Body of a sealed (IP67) servo motor, 20,000 a year. Datum: mounting face, z rearward; angles anticlockwise from the right, seen from behind.

- Machine: 130 square flange, spigot 110 h7 × 4, four M8 socket screws on a 145 circle from behind.
- Shaft seal 40 × 7, outer end near z -4. Bearing 62 × 16 from z 6.5, wave washer 2 high before it; 1,105 N sideways.
- Steel stator 122 +0.11/0, z 24 to 70. It must not turn at 24.84 N m, even 70 K warmer. Its keyway, 4.1 wide, lies 10.5 left of the top centre line, floor 57.8 above the axis.
- Rear shield at z 89.5: register 123 h7 × 5, four M6 on a 137 circle from 60°, 3 mm dowel at 120°.
- On top, centred at z 66.2: pedestal with a 34 square recess, 4.7 deep, four M3 on a 27 square. Under it, a 15 mm lead bush at z 70.8 and an M4 earth screw.

The M8 heads decide the outside. Their inner edge is 66 mm from the axis, so four corner channels have floors at 65.1. That leaves edges about 13 mm thick beside walls of about 4, too uneven for pressure casting, so I pour A356 in a gravity die with 1.2 mm of stock on machined faces. The edges also give the M6 screws their metal.

The front wall is 5 mm thick, with eight ribs from the bearing's hub toward the barrel to carry the side load.

The stator's seat is 121.91 H6, so the fit is 0.065 to 0.20 mm tight. Warming by 70 K takes about 0.08 of that, so a 4 mm dowel hole goes through the plinth into the keyway. The tight seat ends at z 69, just short of the dowel's rear edge, so the stator finds the dowel first.

The plinth is 33.6 square and 5 high, so the pedestal bears on its top and stands 0.3 clear of the flat around it. The top is milled bare for the earth. Paint covers the cast outside; machined faces are masked.

The model, in build123d:

```python
"""Housing."""

import math
from functools import cache
from build123d import *

FRAME = 130
HALF = FRAME / 2
FLANGE_T = 11
FLANGE_D = 165  # across the cut corners
FLANGE_ROUND = 6
FLANGE_DRAFT = 0.4
HOUSING_L = 89.5
RIB_FRONT, RIB_REAR = 40.2, 39.4  # half the width of a flat
BARREL_FRONT, BARREL_REAR = 65.1, 64.3  # radius of a channel's floor, clear of the head of an M8 bolt, ISO 4762, and its washer, DIN 7980
RIB_ROUND, CHANNEL_ROUND, ROOT_ROUND = 2.5, 4, 0.8
POURED_STOCK = 1.2
LEAD_IN = 0.5
EDGE_BREAK = 0.3  # on cut edges that a hand meets
SPIGOT_D, SPIGOT_H = 110, 4
MOUNT_PCD, MOUNT_HOLE = 145, 9
JACK_PCD, JACK_ANGLE, JACK_THREAD = 150, 126.5, 5
SEAL_OD = 40
SEAL_W = 7
SEAL_FLOOR = SEAL_W - SPIGOT_H + 0.3
THROAT_D = 36
FRONT_BEARING = (30, 40.3, 62, 16, 9.53)  # 6206: bore, over the inner ring, outside, width, ball
FRONT_BEARING_Z = 6.5
FRONT_HUB_R, FRONT_HUB_END = 35.5, 22
WAVE_H = 2
WAVE_Z = FRONT_BEARING_Z - WAVE_H
FRONT_WALL = 5
FRONT_RIBS, FRONT_RIB_T, FRONT_RIB_TOP = 8, 4, 11
SEAT_PLAY = 0.02  # an outer ring in its H7 seat
SHRINK_FIT = 0.09  # most of it goes when the housing is hot; retaining compound and the stator dowel then hold
LOCK_D, LOCK_L, LOCK_X, LOCK_Z = 4, 12, -10.5, 67.5  # the stator dowel, flush with the plinth; the yoke's keyway slides along its tip
SEAT_END = LOCK_Z + 1.5  # the yoke finds the dowel before it enters the tight seat
CAST_BORE, ENTRY_D = 116, 122.4
REGISTER_D, REGISTER_L = 123, 5
TIE_PCD = 137
TIE_ANGLE = 60
TIE_THREAD = 6
TIE_DEPTH = 14.5
DOWEL_D = 3
DOWEL_ANGLE = 120
DOWEL_DEPTH = 6
SHIELD_FACE = 97
SEAM = 0.3
POWER_Z = 66.2
PLINTH = 33.6
PLINTH_H = 5
PLINTH_ROUND = 3
PLINTH_DRAFT = 2
WINDOW_D, WINDOW_Z = 15, 70.8
EARTH_X = -6.5
EARTH_Z = 60
EARTH_THREAD = 4
POWER_HOLES = 27
POWER_TAP_DEPTH = 5.8
STACK_Z = 24
STATOR_OD = 122
BASE = (Align.CENTER, Align.CENTER, Align.MIN)
TOP = (Align.CENTER, Align.CENTER, Align.MAX)


def polar(radius, angle):
    return radius * math.cos(math.radians(angle)), radius * math.sin(math.radians(angle))


def circle_of(pcd, count, first):
    return [polar(pcd / 2, first + 360 * k / count) for k in range(count)]


def square_of(side):
    return [(a * side / 2, b * side / 2) for a, b in ((1, 1), (-1, 1), (-1, -1), (1, -1))]


def outline(points, plane=Plane.XY):
    """A sketch through corners (x, y), or (x, y, radius) where they are rounded."""
    with BuildSketch(plane) as sketch:
        with BuildLine():
            Polyline(*[p[:2] for p in points], close=True)
        make_face()
        for radius in sorted({p[2] for p in points if len(p) == 3}):
            corners = [Vector(*p[:2]) for p in points if p[2:] == (radius,)]
            fillet([v for v in sketch.vertices() if any((Vector(v) - c).length < 0.001 for c in corners)], radius)
    return sketch.sketch


def section(points):
    """Half a section through the axis, with corners (radius, z)."""
    return outline(points, Plane.XZ)


def face_at(part, z):
    """A piece's largest flat face at that height."""
    return part.faces().filter_by(Plane.XY).filter_by(lambda f: abs(f.center().Z - z) < 0.01).sort_by(SortBy.AREA)[-1]


MOUNTS = circle_of(MOUNT_PCD, 4, 45)
JACKS = circle_of(JACK_PCD, 2, JACK_ANGLE)
TIES = circle_of(TIE_PCD, 4, TIE_ANGLE)
DOWEL = polar(TIE_PCD / 2, DOWEL_ANGLE)
LOCK, WINDOW, EARTH = (LOCK_X, POWER_Z - LOCK_Z), (0, POWER_Z - WINDOW_Z), (EARTH_X, POWER_Z - EARTH_Z)  # on the plinth
PLINTH_PLANE = Plane((0, HALF, POWER_Z), x_dir=(1, 0, 0), z_dir=(0, 1, 0))


def channel_outline(z, rib, barrel):
    """One corner channel, which clears a mounting bolt. Its mouth runs out past the flats."""
    with BuildSketch(Plane.XY.offset(z)) as sketch:
        side = [(HALF - 0.2, rib), (HALF + 0.4, rib - 5), (HALF + 5, rib - 5)]
        Polygon((rib, rib), *side, (HALF + 5, HALF + 5), *[p[::-1] for p in side[::-1]], align=None)
        Circle(barrel, mode=Mode.SUBTRACT)
        fillet(sketch.vertices().filter_by(lambda v: abs(math.hypot(v.X, v.Y) - barrel) < 0.01), CHANNEL_ROUND)
        fillet(sketch.vertices().filter_by(lambda v: abs(max(v.X, v.Y) - HALF + 0.2) < 0.01), RIB_ROUND)
    return sketch.sketch


@cache
def housing_skin():
    """The outside of the housing as cast: flange, four flats, four channels, spigot and plinth."""
    stock, spigot = POURED_STOCK, SPIGOT_D / 2 + POURED_STOCK
    with BuildPart() as channel:
        loft([channel_outline(FLANGE_T, RIB_FRONT, BARREL_FRONT), channel_outline(HOUSING_L + stock + 0.1, RIB_REAR, BARREL_REAR)], ruled=True)
        fillet(channel.edges().group_by(Axis.Z)[0].filter_by(lambda e: max(e.center().X, e.center().Y) < HALF + 1), ROOT_ROUND)
    with BuildPart() as skin:
        with Locations((0, 0, -stock)):
            Box(FRAME, FRAME, HOUSING_L + 2 * stock, align=BASE)
        with PolarLocations(0, 4):
            add(channel.part, mode=Mode.SUBTRACT)
        with Locations((0, 0, -stock)):
            Cone(FLANGE_D / 2, FLANGE_D / 2 - (HOUSING_L + 2 * stock) * FLANGE_DRAFT / (FLANGE_T + stock), HOUSING_L + 2 * stock, align=BASE, mode=Mode.INTERSECT)
        fillet(skin.edges().filter_by(lambda e: 1 < e.center().Z < FLANGE_T - 1), FLANGE_ROUND)
        revolve(section([(0, -SPIGOT_H - stock), (spigot, -SPIGOT_H - stock), (spigot + 0.25, -stock), (0, -stock)]), Axis.Z)
        with BuildSketch(PLINTH_PLANE):  # locates the pedestal
            RectangleRounded(PLINTH, PLINTH, PLINTH_ROUND)
        extrude(amount=PLINTH_H + stock, taper=PLINTH_DRAFT)
    return skin.part


@cache
def housing_room():
    """What the die's core forms: the stator's room, the ribbed front wall and the bearing's pocket.."""
    stock, seat, floor = POURED_STOCK, FRONT_BEARING[2] / 2, FRONT_WALL - SPIGOT_H
    with BuildPart() as room:
        revolve(section([
            (0, WAVE_Z + stock), (seat - stock - 0.7, WAVE_Z + stock), (seat - stock, FRONT_HUB_END), (FRONT_HUB_R, FRONT_HUB_END, 1.5), (FRONT_HUB_R + 1, floor, 3),
            (SPIGOT_D / 2 - FRONT_WALL - 1, floor, 3), (SPIGOT_D / 2 - 2, FRONT_WALL, 3), (CAST_BORE / 2, FRONT_WALL, 3), (REGISTER_D / 2 - stock, HOUSING_L + stock), (0, HOUSING_L + stock)]), Axis.Z)
        for k in range(FRONT_RIBS):
            with BuildSketch(Plane.YZ.rotated((0, 0, 360 * k / FRONT_RIBS)).offset(FRONT_HUB_R - 1)) as rib:
                Polygon((-FRONT_RIB_T / 2 - 0.6, 0), (FRONT_RIB_T / 2 + 0.6, 0), (FRONT_RIB_T / 2, FRONT_RIB_TOP), (-FRONT_RIB_T / 2, FRONT_RIB_TOP), align=None)
                fillet(rib.vertices().group_by(Axis.Y)[-1], 1.5)
            extrude(amount=STATOR_OD / 2 - FRONT_HUB_R, mode=Mode.SUBTRACT)
    return room.part


def window_core():
    """The window for the leads, under the pedestal.."""
    with BuildPart() as core:
        with BuildSketch(PLINTH_PLANE.offset(PLINTH_H + POURED_STOCK)):
            with Locations(WINDOW):
                Circle(WINDOW_D / 2 - POURED_STOCK)
        extrude(amount=-PLINTH_H - 10, taper=4)
    return core.part


@cache
def housing_casting():
    stock, nose = POURED_STOCK, -SPIGOT_H - POURED_STOCK
    with BuildPart() as casting:
        add(housing_skin())
        add([housing_room(), window_core()], mode=Mode.SUBTRACT)
        revolve(section([(0, nose), (THROAT_D / 2 - stock, nose), (THROAT_D / 2 - stock - 0.6, WAVE_Z + stock), (0, WAVE_Z + stock)]), Axis.Z, mode=Mode.SUBTRACT)
    return casting.part


def drilled(thread, pitch, depth, plane, spots):
    """Blind tapped holes below a plane: the thread at its major diameter, then the tap drill with its point."""
    core, run_out = (thread - pitch) / 2, 1.6 * pitch
    with BuildPart() as hole:
        revolve(section([(0, 0), (thread / 2, 0), (thread / 2, -depth), (core, -depth), (core, -depth - run_out), (0, -depth - run_out - core * math.tan(math.radians(20)))]), Axis.Z)
    return [plane * Pos(x, y) * hole.part for x, y in spots]


STATOR_SEAT = [
    ((STATOR_OD - SHRINK_FIT) / 2, STACK_Z), ((STATOR_OD - SHRINK_FIT) / 2, SEAT_END), (ENTRY_D / 2, SEAT_END + 1), (ENTRY_D / 2, HOUSING_L - REGISTER_L - 1.5),
    (REGISTER_D / 2, HOUSING_L - REGISTER_L - 0.5), (REGISTER_D / 2, HOUSING_L - 1), (REGISTER_D / 2 + 0.4, HOUSING_L)]

spigot, seal, seat = SPIGOT_D / 2, SEAL_OD / 2, (FRONT_BEARING[2] + SEAT_PLAY) / 2
with BuildPart() as housing:
    add(housing_casting())
    # Mounting face, spigot and the seal's seat
    revolve(section([
        (0, -2 * SPIGOT_H), (FLANGE_D, -2 * SPIGOT_H), (FLANGE_D, 0), (spigot, 0, 0.4), (spigot, LEAD_IN - SPIGOT_H), (spigot - LEAD_IN, -SPIGOT_H), (seal + 0.4, -SPIGOT_H),
        (seal, 1 - SPIGOT_H), (seal, SEAL_FLOOR), (THROAT_D / 2, SEAL_FLOOR), (THROAT_D / 2, FRONT_BEARING_Z), (0, FRONT_BEARING_Z)]), Axis.Z, mode=Mode.SUBTRACT)
    # Seats of the bearing, the stator and the rear shield
    revolve(section([
        (0, WAVE_Z), (seat, WAVE_Z), (seat, FRONT_HUB_END - LEAD_IN), (seat + 2 * LEAD_IN, FRONT_HUB_END + LEAD_IN), (seat + 2 * LEAD_IN, STACK_Z), *STATOR_SEAT,
        (FLANGE_D, HOUSING_L), (FLANGE_D, SHIELD_FACE), (0, SHIELD_FACE)]), Axis.Z, mode=Mode.SUBTRACT)
    with Locations(*MOUNTS):
        Cylinder(MOUNT_HOLE / 2, FLANGE_T + 0.1, align=BASE, mode=Mode.SUBTRACT)
    with Locations(*JACKS):
        Cylinder(JACK_THREAD / 2, FLANGE_T + 0.1, align=BASE, mode=Mode.SUBTRACT)
    # Broken edges: the rim and the holes of the mounting face, the mounting holes under the bolts' heads, and the seam
    chamfer(face_at(housing, 0).edges().filter_by(lambda e: (e @ 0).length > spigot + 1), EDGE_BREAK)
    chamfer(housing.edges().filter_by_position(Axis.Z, FLANGE_T - 0.01, FLANGE_T + 0.01).filter_by(lambda e: e.is_closed and abs(e.radius - MOUNT_HOLE / 2) < 0.01), EDGE_BREAK)
    chamfer(face_at(housing, HOUSING_L).outer_wire().edges(), SEAM)
    add(drilled(TIE_THREAD, 1, TIE_DEPTH, Plane.XY.offset(HOUSING_L), TIES), mode=Mode.SUBTRACT)
    with Locations((*DOWEL, HOUSING_L)):
        Cylinder(DOWEL_D / 2 - 0.005, DOWEL_DEPTH, align=TOP, mode=Mode.SUBTRACT)
        Cylinder(DOWEL_D / 2 - 0.1, DOWEL_DEPTH + 0.6, align=TOP, mode=Mode.SUBTRACT)
    with Locations(PLINTH_PLANE.offset(PLINTH_H)):
        Box(PLINTH, PLINTH, 2 * POURED_STOCK, align=BASE, mode=Mode.SUBTRACT)
        with Locations(LOCK):
            Cylinder(LOCK_D / 2 - 0.005, LOCK_L, align=TOP, mode=Mode.SUBTRACT)
        with Locations(WINDOW):
            Cylinder(WINDOW_D / 2, LOCK_L, align=TOP, mode=Mode.SUBTRACT)
        with Locations(EARTH):
            Cylinder(EARTH_THREAD / 2, LOCK_L, align=TOP, mode=Mode.SUBTRACT)
    add(drilled(3, 0.5, POWER_TAP_DEPTH, PLINTH_PLANE.offset(PLINTH_H), square_of(POWER_HOLES)), mode=Mode.SUBTRACT)

result = housing.part
```
